An accessory load carrier plugs a square peg into each rear flank of our mowing robot. The flank is only 4 mm thick there, and this part has to back it up from outside.

Take the peg's centre as datum, aft and up positive. The flank has a 32 mm square opening there. Its lower edge runs 30 mm below the centre, but from 45 mm ahead of the centre forward it is only 2 mm below. A screw head of 14 mm diameter stands on the flank at (98, −7) and must stay reachable.

Count on 2.45 kN downward on the peg, as if the carrier's other mounts on that side took nothing. The opening also drains the tube behind it, so it must stay open. Rain and wet grass. We need 120 a year.

A flat plate does this. I cut it from 4 mm S235, the flank's own thickness, and weld it to the flank before coating.

The opening repeats the 32 mm square with 2 mm corners, so the peg bears on both sheets and water still runs out. If this plate took the whole load alone, it would bear 2,450 / (32 × 4) = 19 MPa.

The outline is 148 × 134 mm with 8 mm corners. It reaches 72 mm below the centre, past the flank's lower edge, so 56 mm of steel lies under the peg where the flank has 14 mm. Aft it stops at 55 mm, which leaves 36 mm to the screw head. Ahead it runs 93 mm, over the part where the flank's edge rises.

The part in FreeCAD (millimetres):

```python
"""Corner plate."""

import FreeCAD as App
import Part
from FreeCAD import Vector

SIDE_T = 4


def block(length, width, z0, z1, at=(0, 0), radius=0):
    box = Part.makeBox(length, width, z1 - z0, Vector(at[0] - length / 2, at[1] - width / 2, z0))
    if radius:
        upright = [e for e in box.Edges if abs(e.Vertexes[0].Z - e.Vertexes[1].Z) > 1e-6]
        box = box.makeFillet(radius, upright)
    return box


def make_corner_plate():
    plate = block(148, 134, 0, SIDE_T, (-19, -5), 8)
    window = block(32, 32, 0, SIDE_T, radius=2)
    return plate.cut(window)


result = make_corner_plate()
Part.show(result)
```
